Please design the top cover of a 46 g toy quadcopter, 100,000 a year. Datum: aircraft's middle, z up from the floor, nose toward -y.

- It closes a lower shell with 1 mm walls: body 23.7 mm wide, from y -35.4 to 31.3, with four diagonal arms that narrow from 22 mm, 11 mm from the middle, to 10 mm at the ends, and pods of 13.4 mm. The rim is an arc of radius 300 mm, highest at z 22.5, dipping to z 14.8 beside the camera.
- Motors, 7 mm diameter, stand at x, y ±33 with their tops at z 25.6. Keep them down. Propeller necks of 3.6 mm start at z 26.4; blades stay above z 30.3. Two rotors turn clockwise and must be told apart.
- 1.4 mm screws come from below to z 23.8, 32.5 mm out on each diagonal, through seats at z 19.8 inside sleeves of 3.5 mm bore.
- Lamps sit 14.5 mm out on the diagonals, each under a 2.2 mm light guide with a 3.4 mm collar.
- The camera's hood, part of the lower shell, stands in the nose: 8.8 mm wide, with a round top centred at z 14.7.
- A switch lever comes out through the tail's face at z 18.15, in a notch 5 mm wide that is open to the rim. Close the notch down to z 19.4.
- A foam of 5 x 5 x 6 mm hangs from the cover at x 0, y 7.6, with its top at z 27.2, and presses on a barometer.
- A 1 W radio inside needs warm air let out.

Buyers see this piece first, and it also keeps the motors down. I mould it in ABS from a polished cavity, with 1 mm walls to match the rim below. Along the bead on the canopy's crest, though, a solid wall would be 1.9 mm, and 2.25 mm over the foam's seat, and that would show as sink in the polished face. So a groove 0.6 mm wide is cored under the bead, through the foam's seat too, and leaves 1.2 mm above it. Beside it, at the bead's foot, the wall thins to 0.8 mm; a groove 0.8 mm wide would thin it to 0.7 mm. The seat is split into four lands of 0.9 mm, which hold the foam on 16 of its 25 mm². The four coves between canopy and arms would be 2 mm thick and sink as well, so the corner inside each is cut back to leave about 1.2 mm. Low in the two at the nose up to 1.6 mm remains, and a faint sink may still show there: a deeper cut would either thin the rim below 1 mm or trap the mould's core.

Over each motor stands a cap with its ceiling at z 25.75, so the can has 0.15 mm of play and can't climb out. The cap's hole is 4.4 mm, which leaves 0.4 mm round the propeller's neck. Its top at z 26.9 stays 3.4 mm under the blades. The two clockwise caps carry a sunk ring.

Four posts of 3.2 mm drop into the sleeves and land on the seats at z 19.8. Their 1.1 mm pilot holes take the last 4 mm of each screw, so the screws pull post and seat together rather than bending the cover.

Each lamp gets a 2.28 mm hole for a light guide, in a shallow scoop in the arm's spine. Five slots, 8 mm long, behind the canopy's crest let the warm air out.

The model, in CadQuery:

```python
"""Upper shell."""

from math import atan2, cos, hypot, pi, radians, sin, sqrt, tan

import cadquery as cq

MOTOR_AT = 33  # each rotor from the middle, in x and in y
ARM = MOTOR_AT * sqrt(2)
ARM_ANGLES = (-45, -135, 135, 45)  # front left, front right, rear right, rear left
WALL = 1.0
DRAFT = 1  # degrees
SLOPE = tan(radians(DRAFT))
GLUE_GAP, PLAY = 0.04, 0.15  # a side, in glued seats and between mouldings
SEAM_TOP = 22.5
SEAM_RADIUS = 300
SEAM_DIP = [(4.4, 14.8), (6.8, 14.95), (8.3, 15.45), (9.0, 16.6), (9.6, 17.75), (10.7, 18.85), (12.3, 20.1), (14, 21.05), (16, 21.7), (19, 22.7)]  # x, z
SEAM_DIP_END = -13  # y
CANOPY_FOOT, CANOPY_TOP = 13.5, 28.6
CANOPY_SIDE = (11.9, 4.2, 18, 2.4)
CANOPY_NOSE = (35.4, 7, 13.5, 2.4)
CANOPY_TAIL = (31.2, 6, 20, 2.2)
PLAN_FULLNESS = 2.8  # 2 would be an ellipse
RIB_R, RIB_BEND = 1.05, 1.6
RIB_LINE = [(-29.3, 23.75), (-25.5, 25.65), (-20, 27.3), (-13, 28.25), (-3, 28.45), (7, 28.4), (13, 28.05)]  # y, z
RIB_WALL, GROOVE_WIDTH = 1.2, 0.6  # a groove under the bead leaves this much above it, against sink
VENT_WIDTH = 1.3
OUTLETS, OUTLET_PITCH, OUTLET_Y, OUTLET_LENGTH = 5, 2.5, 20, 8  # warm air leaves behind the canopy's crest
ARM_ROWS = [(3, 17.5, 27.0, 28.9, 30.2), (11, 11.1, 26.6, 28.05, 29.65), (19, 7.7, 25.6, 27.1, 28.65), (27, 6.25, 24.5, 26.05, 27.55), (35, 5.5, 23.35, 25.0, 26.4), (43.6, 5.0, 22.2, 23.9, 25.15)]
SPINE_FOOT, SPINE_EDGE, SPINE_CROWN = 3.3, 2.75, 0.25  # half widths, and the rise of its top
SPINE_DISH = [(2, 26.9), (6.8, 28.7), (9.8, 29.75), (14, 30.6)]  # radius, z: the spines sink into the canopy
BLEND_ROWS = [(10.1, 19.9, 17.9, 1.4), (10.65, 20.65, 19.6, 2.7), (10.25, 20.25, 21.8, 2.9), (9.4, 19.6, 24, 2.6), (7.6, 17.4, 25.9, 1.4)]  # x, y, z of the corner between canopy and arm, and its blend's reach
ROOM_BLEND_ROWS = [(9.6, 18.7, 15, 4.6), (9.5, 18.6, 21.6, 4.6), (9.2, 18.4, 22.6, 4.4), (8.8, 18.1, 23.4, 3.5), (8.2, 17.7, 24.4, 1)]  # the same for the corner inside, which is cut back against sink
BLEND_ENDS = [(-1, 0, 111), (1, 0.2, 114)]  # nose and tail: how much further in the corner lies, and the canopy's heading
ARM_BOTTOM = 17.8
ARM_CREASE = 0.6
SHOULDER_R, SHOULDER_TOP, SHOULDER_TILT, SHOULDER_ROUND = 6.7, 23.3, 7, 1.3
CAP_R, CAP_TOP, CAP_ROUND = 4.75, 26.9, 1.3
CAP_HOLE = 4.4
BOWL_KNEE = 18.3
SLOT_WIDTH = 4.6  # the windows in the sides of each motor's cap
MARK_WIDTH = 0.6
MARK_DEPTH = 0.25
CAP_MARK_R = 2.85
BELLY_LENGTH = 44
LENS_Z = 14.7
CHIN_WIDTH, CHIN_R = 8.8, 6.7
CHIN_Y = -30.3  # centre of the camera hood's rounded front
CELL_SIZE = (20, 32, 7.5)  # pouch cell 752030 with its protection board
CELL_Z = 6
PAD_SIZE, PAD_SQUEEZE = (10, 16, 1.5), 0.5
BAY_TOP = CELL_Z + CELL_SIZE[2] + PAD_SIZE[2] - PAD_SQUEEZE
BOARD_Z = 20
LAMP_AT = 14.5  # along each arm
BARO_AT, FOAM_SIZE, FOAM_SEAT = (0, 7.6), (5, 5, 6), 27.2  # the foam hangs from the canopy; its dry face presses on the barometer's lid
FOAM_LANDS, FOAM_LAND_PITCH, FOAM_LAND_WIDTH = 4, 1.5, 0.9  # the foam's seat is split, against sink
PILOT_D = 1.1
POST_D = 3.2
SHELL_SCREW_AT = 32.5
SCREW_BOSS_TOP = ARM_BOTTOM + WALL
MOTOR_D, MOTOR_LENGTH, MOTOR_FOOT = 7, 20, 5.6
MOTOR_FACE = MOTOR_FOOT + MOTOR_LENGTH
SWITCH_SIZE = (8.5, 3.5, 3.7)
SWITCH_LEVER = (2, 5, 1.5)
SWITCH_TRAVEL = 2
LEVER_Z = BOARD_Z - SWITCH_SIZE[2] / 2
LEVER_SLOT = (SWITCH_LEVER[0] + SWITCH_TRAVEL + 1, SWITCH_LEVER[2] + 1)
RAIL_Z = 34
GUIDE_D, GUIDE_TOP = 2.2, 29.35
GUIDE_SEAT = 27.2
GUIDE_COLLAR = 3.4
SCOOP_AT, SCOOP_Z, SCOOP_TILT, SCOOP_SIZE = 17.6, 28.65, 5, (10.4, 3.6)  # it stands in a long scoop in the arm's spine
FRONT_LEFT = cq.Location((0, 0, 0), (0, 0, 1), ARM_ANGLES[0])
FRONT_LEFT_POD = (MOTOR_AT, -MOTOR_AT, 0)
ARM_FRAMES = [cq.Location((0, 0, 0), (0, 0, 1), angle) for angle in ARM_ANGLES]
POD_FRAMES = [frame * cq.Location((ARM, 0, 0)) for frame in ARM_FRAMES]
SPINS = (1, -1, 1, -1)  # anticlockwise from above is positive


def seam_height(y):
    return SEAM_TOP - SEAM_RADIUS + sqrt(SEAM_RADIUS**2 - y * y)


def placed(shape, frame):
    return cq.Workplane(obj=shape.val().moved(frame))


def turned(points):
    """A solid of revolution about z from its (radius, z) corners."""
    return cq.Workplane("XZ").polyline(points).close().revolve(360, (0, 0, 0), (0, 1, 0))


def drafted(width, length, corner, z0, z1, draft=DRAFT):
    """A block with round corners that has its size at z0 and narrows toward z1; a negative draft widens it."""
    if draft < 0:
        grow = abs(z1 - z0) * tan(radians(-draft))
        return drafted(width + 2 * grow, length + 2 * grow, corner + grow, z1, z0, -draft)
    outline = cq.Sketch().rect(width, length).vertices().fillet(corner)
    block = cq.Workplane().placeSketch(outline).extrude(abs(z1 - z0), taper=draft)
    if z1 < z0:
        block = block.rotate((0, 0, 0), (1, 0, 0), 180)
    return block.translate((0, 0, z0))


def four_ways(corner):
    """The front left quarter of a shape, mirrored to all four."""
    return corner.mirror("XZ", union=True).mirror("YZ", union=True)


def quarter(shape):
    return shape.intersect(cq.Workplane().box(60, 60, 60, centered=False).translate((0, -60, 0)))


def contour(z, half_width, nose, tail):
    """The body's outline seen from above at height z."""
    turns = [pi * k / 16 for k in range(17)]
    fullness = [(abs(sin(t)) ** PLAN_FULLNESS + abs(cos(t)) ** PLAN_FULLNESS) ** (-1 / PLAN_FULLNESS) for t in turns]
    side = [cq.Vector(half_width * f * sin(t), -(nose if t < pi / 2 else tail) * f * cos(t), z) for t, f in zip(turns, fullness)]
    other_side = [cq.Vector(-p.x, p.y, p.z) for p in side[::-1]]
    ways = [cq.Vector(half_width * pi / 16, 0, 0), cq.Vector(-half_width * pi / 16, 0, 0)]
    parameters = [float(k) for k in range(17)]
    left = cq.Edge.makeSpline(side, tangents=ways, parameters=parameters, scale=False)
    right = cq.Edge.makeSpline(other_side, tangents=ways[::-1], parameters=parameters, scale=False)
    return cq.Wire.assembleEdges([left, right])


def canopy_reach(profile, z, inset=0):
    foot, flat, start, fullness = profile
    rise = max(z - start, 0) / (CANOPY_TOP - inset - start)
    return flat + (foot - inset - flat) * (1 - rise**fullness) ** (1 / fullness) - SLOPE * (z - CANOPY_FOOT)


def canopy(inset=0):
    heights = [CANOPY_FOOT + (CANOPY_TOP - inset - CANOPY_FOOT) * sin(radians(turn)) for turn in (0, 10, 20, 30, 40, 50, 60, 69, 77, 83, 87.5)]
    contours = [contour(z, *(canopy_reach(profile, z, inset) for profile in (CANOPY_SIDE, CANOPY_NOSE, CANOPY_TAIL))) for z in heights]
    return cq.Workplane(obj=cq.Solid.makeLoft(contours))


def arm_section(x, half, inset, corner):
    """The section across an arm, from the (y, z) corners of its left half; inset gives the room inside."""
    section = cq.Workplane().polyline([*half, *[(-y, z) for y, z in half[::-1] if y]]).close()
    if inset:
        section = section.offset2D(-inset, "intersection")
    corners = sorted(((v.X, v.Y) for v in section.vertices().vals()), key=lambda p: atan2(p[0], p[1] - (ARM_BOTTOM + SEAM_TOP) / 2))
    outline = cq.Wire.makePolygon([cq.Vector(x, y, z) for y, z in corners], close=True)
    return outline.fillet2D(corner, outline.Vertices()) if corner else outline


def arm_half_width(k, inset):
    """Half width of row k, less what a flared wall needs beyond its thickness."""
    before, after = ARM_ROWS[max(k - 1, 0)], ARM_ROWS[min(k + 1, len(ARM_ROWS) - 1)]
    return ARM_ROWS[k][1] - inset * (hypot(1, (after[1] - before[1]) / (after[0] - before[0])) - 1)


def arm_cover(inset=0):
    sections = []
    for k, (x, _, crease, foot, edge) in enumerate(ARM_ROWS):
        half = arm_half_width(k, inset)
        side = [(half + 2 * SLOPE * (SEAM_TOP - 1 - z), z) for z in (CANOPY_FOOT - inset, crease)]
        sections.append(arm_section(x, [*side, (SPINE_FOOT, foot), (SPINE_EDGE, edge), (0, edge + SPINE_CROWN)], inset, 0 if inset else ARM_CREASE))
    dish = (
        cq.Workplane("YZ")
        .spline([(r, z - 1.06 * inset) for r, z in SPINE_DISH])
        .lineTo(SPINE_DISH[-1][0], RAIL_Z)
        .lineTo(SPINE_DISH[0][0], RAIL_Z)
        .close()
        .revolve(360, (0, 0, 0), (0, 1, 0))
    )
    return cq.Workplane(obj=cq.Solid.makeLoft(sections)).cut(dish)


def root_blends(rows, ruled=False):
    """The coves between the canopy and the four arms; their edges dive into both."""
    ends = []
    for way, inward, heading in BLEND_ENDS:
        along_canopy, along_arm, into_wall = (cq.Vector(cos(radians(way * angle)), sin(radians(way * angle)), 0) for angle in (heading, 27, 250))
        sections = []
        for x, y, z, reach in rows:
            corner = cq.Vector(x - inward, way * (y - 0.75 * inward), z)
            start, end, back = corner + along_canopy * reach, corner + along_arm * reach, corner + into_wall * 0.7
            blend = cq.Edge.makeBezier([start, corner, end])
            sections.append(cq.Wire.assembleEdges([blend, cq.Edge.makeLine(end, back), cq.Edge.makeLine(back, start)]))
        ends.append(cq.Workplane(obj=cq.Solid.makeLoft(sections, ruled)))
    return ends[0].union(ends[1]).mirror("YZ", union=True)


def shoulder(inset=0):
    """The wide ring of the front left pod, whose top leans with the seam."""
    radius = SHOULDER_R - inset
    ring = turned([(0, BOWL_KNEE), (radius + 0.05, BOWL_KNEE), (radius - 0.1, CAP_TOP), (0, CAP_TOP)]).rotate((0, 0, 0), (0, 0, 1), 135)
    above = cq.Workplane(origin=(0, 0, SHOULDER_TOP - inset)).transformed(rotate=(SHOULDER_TILT, 0, 0)).rect(30, 30).extrude(10)
    return ring.cut(above).faces(">Z").edges().fillet(SHOULDER_ROUND - inset)


def lever_notch(width, bottom):
    """A notch in the tail's face, from the seam down."""
    return drafted(width, 5 * WALL, 0.3, bottom, SEAM_TOP + 0.3, -3).translate((0, CANOPY_TAIL[0], 0))


def below_seam():
    below = (
        cq.Workplane("YZ")
        .moveTo(-60, seam_height(-60))
        .threePointArc((0, seam_height(0)), (60, seam_height(60)))
        .lineTo(60, -20)
        .lineTo(-60, -20)
        .close()
        .extrude(60, both=True)
    )
    dip = (
        cq.Workplane("XZ", origin=(0, SEAM_DIP_END, 0))
        .spline(SEAM_DIP, tangents=[(1, 0), (3, 1)])
        .lineTo(SEAM_DIP[-1][0], CAP_TOP)
        .lineTo(0, CAP_TOP)
        .lineTo(0, SEAM_DIP[0][1])
        .close()
        .extrude(60)
        .mirror("YZ", union=True)
    )
    # room for the lower shell's deck, over the battery
    deck = cq.Workplane(origin=(0, 0, BAY_TOP)).box(17.6, BELLY_LENGTH + 1, 2 * WALL, centered=(True, True, False))
    # a tab of the upper shell closes the notch over the lever
    return below.cut(dip).union(deck).cut(lever_notch(LEVER_SLOT[0], LEVER_Z + LEVER_SLOT[1] / 2))


def bend(line, end, turn):
    """Middle and end of the arc that carries on from a spline's nose (end 0) or tail (end 1)."""
    crest = cq.Edge.makeSpline([cq.Vector(y, z, 0) for y, z in line])
    start = crest.endPoint() if end else crest.startPoint()
    ahead = crest.tangentAt(end) * (1 if end else -1)
    points = []
    for angle in (radians(turn / 2), radians(turn)):
        chord = 2 * RIB_BEND * sin(abs(angle) / 2)
        course = atan2(ahead.y, ahead.x) + angle / 2
        points.append((start.x + chord * cos(course), start.y + chord * sin(course)))
    return points


def canopy_rib():
    """A round bead along the canopy's middle, which dives into it at both ends."""
    nose_middle, nose = bend(RIB_LINE, 0, 60)
    tail_middle, tail = bend(RIB_LINE, 1, -80)
    line = (
        cq.Workplane("YZ")
        .moveTo(*nose)
        .threePointArc(nose_middle, RIB_LINE[0])
        .spline(RIB_LINE[1:], includeCurrent=True)
        .threePointArc(tail_middle, tail)
        .wire()
        .val()
    )
    start = cq.Plane(origin=(0, *nose), xDir=(1, 0, 0), normal=line.tangentAt(0))
    return cq.Workplane(start).circle(RIB_R).sweep(line, transition="transformed")


def rib_groove():
    """The groove cored under the bead. It widens downward, for draft."""
    foot = SEAM_TOP - 2
    roof = [(y, z + RIB_R - RIB_WALL) for y, z in RIB_LINE]
    nose_middle, nose = bend(roof, 0, 40)
    tail_middle, tail = bend(roof, 1, -80)
    groove = (
        cq.Workplane("YZ")
        .moveTo(*nose)
        .threePointArc(nose_middle, roof[0])
        .spline(roof[1:], includeCurrent=True)
        .threePointArc(tail_middle, tail)
        .lineTo(tail[0], foot)
        .lineTo(nose[0], foot)
        .close()
        .extrude(WALL, both=True)
    )
    return groove.intersect(drafted(GROOVE_WIDTH, 2 * BELLY_LENGTH, 0.2, CANOPY_TOP, BOARD_Z, -0.6))


def lamp_scoop(inset=0):
    """The scoop round a light guide, which runs out toward the motor; inset gives the wall under it."""
    length, width = SCOOP_SIZE[0] + 2 * inset, SCOOP_SIZE[1] + 2 * inset
    rims = [
        cq.Workplane(origin=(SCOOP_AT, 0, z)).transformed(rotate=(0, SCOOP_TILT, 0)).slot2D(length + more, width + more).val()
        for z, more in ((SCOOP_Z - inset, -0.6), (SCOOP_Z + 1, 0.8))
    ]
    return cq.Workplane(obj=cq.Solid.makeLoft(rims))


def hand_mark(radius, z):
    """The sunk ring that marks a clockwise rotor."""
    return turned([(radius - MARK_WIDTH / 4, z - MARK_DEPTH), (radius + MARK_WIDTH / 4, z - MARK_DEPTH), (radius + MARK_WIDTH * 0.75, z + MARK_DEPTH), (radius - MARK_WIDTH * 0.75, z + MARK_DEPTH)])


def upper_skin():
    cap = (
        turned([(0, SEAM_TOP - 2), (CAP_R + 0.06, SEAM_TOP - 2), (CAP_R - 0.05, CAP_TOP), (0, CAP_TOP)])
        .rotate((0, 0, 0), (0, 0, 1), 180)
        .faces(">Z")
        .edges()
        .fillet(CAP_ROUND)
    )
    corner = (
        quarter(placed(arm_cover(), FRONT_LEFT))
        .union(shoulder().translate(FRONT_LEFT_POD))
        .union(placed(cap, POD_FRAMES[0]))
        .cut(placed(lamp_scoop(), FRONT_LEFT))
    )
    skin = canopy().union(four_ways(corner)).union(root_blends(BLEND_ROWS)).union(canopy_rib())
    for frame, spin in zip(POD_FRAMES, SPINS):
        if spin < 0:
            skin = skin.cut(placed(hand_mark(CAP_MARK_R, CAP_TOP), frame))
    return skin


def upper_room():
    """All that is hollow in the upper shell, with its windows, less the seats of the light guides and the foam."""
    motor = turned([(0, BOWL_KNEE + 1), (MOTOR_D / 2 + 0.5, BOWL_KNEE + 1), (MOTOR_D / 2 + 0.5, SHOULDER_TOP - 1.6), (MOTOR_D / 2 + PLAY + 0.05, SHOULDER_TOP - 0.4),
                    (MOTOR_D / 2 + PLAY, MOTOR_FACE + PLAY), (CAP_HOLE / 2, MOTOR_FACE + PLAY), (CAP_HOLE / 2, CAP_TOP), (0, CAP_TOP)])
    guide = cq.Workplane(origin=(LAMP_AT, 0, GUIDE_SEAT - 1)).circle(GUIDE_D / 2 + GLUE_GAP).extrude(GUIDE_TOP - GUIDE_SEAT + 1.2)
    openings = motor.union(cap_windows()).translate((ARM, 0, 0)).union(guide)
    collar = turned([(0, GUIDE_SEAT), (GUIDE_COLLAR / 2 + 0.3, GUIDE_SEAT), (GUIDE_COLLAR / 2 + 0.35, GUIDE_SEAT + 2), (0, GUIDE_SEAT + 2)]).translate((LAMP_AT, 0, 0))
    corner = (
        quarter(placed(arm_cover(WALL), FRONT_LEFT))
        .union(shoulder(WALL).translate(FRONT_LEFT_POD))
        .cut(placed(lamp_scoop(WALL), FRONT_LEFT))
        .cut(placed(collar, FRONT_LEFT))
        .union(placed(openings, FRONT_LEFT))
    )
    # notch for the camera's hood
    notch = cq.Workplane("XZ", origin=(0, CHIN_Y, LENS_Z)).circle(CHIN_WIDTH / 2 + 0.1).extrude(CHIN_R)
    room = canopy(WALL).union(four_ways(corner)).union(notch)
    land = drafted(FOAM_LAND_WIDTH, FOAM_SIZE[1] + 0.4, 0.2, FOAM_SEAT, CANOPY_TOP + 0.5, -0.6)
    for x in pin_row(FOAM_LANDS, FOAM_LAND_PITCH):
        room = room.cut(land.translate((BARO_AT[0] + x, BARO_AT[1], 0)))
    room = room.union(rib_groove()).union(root_blends(ROOM_BLEND_ROWS, ruled=True))
    outlet = drafted(VENT_WIDTH + 0.1, OUTLET_LENGTH, 0.5, SEAM_TOP, CANOPY_TOP, 0.6)
    for x in pin_row(OUTLETS, OUTLET_PITCH):
        room = room.union(outlet.translate((x, OUTLET_Y, 0)))
    return room


def cap_windows():
    windows = turned([(0, SEAM_TOP - 2), (CAP_R + 0.2, SEAM_TOP - 2), (CAP_R + 0.02, MOTOR_FACE), (0, MOTOR_FACE)])
    return windows.intersect(drafted(SLOT_WIDTH, 3 * CAP_R, 0.5, SEAM_TOP - 2, MOTOR_FACE))


def screw_posts():
    """The upper shell's four posts, which land on the lower shell's screw seats."""
    foot, floor, top = SCREW_BOSS_TOP + WALL, CAP_TOP - 0.9, CAP_TOP - 0.6
    post = turned([(PILOT_D / 2 + 0.15, foot), (POST_D / 2 - 0.08, foot), (POST_D / 2, top), (0, top), (0, floor), (PILOT_D / 2 - 0.03, floor), (PILOT_D / 2 + 0.02, foot + 0.2)])
    post = post.translate((SHELL_SCREW_AT, 0, 0))
    return cq.Workplane(obj=cq.Compound.makeCompound([post.val().moved(frame) for frame in ARM_FRAMES]))


def pin_row(ways, pitch):
    return [(k - (ways - 1) / 2) * pitch for k in range(ways)]


result = upper_skin().cut(upper_room()).cut(below_seam()).union(screw_posts())
```
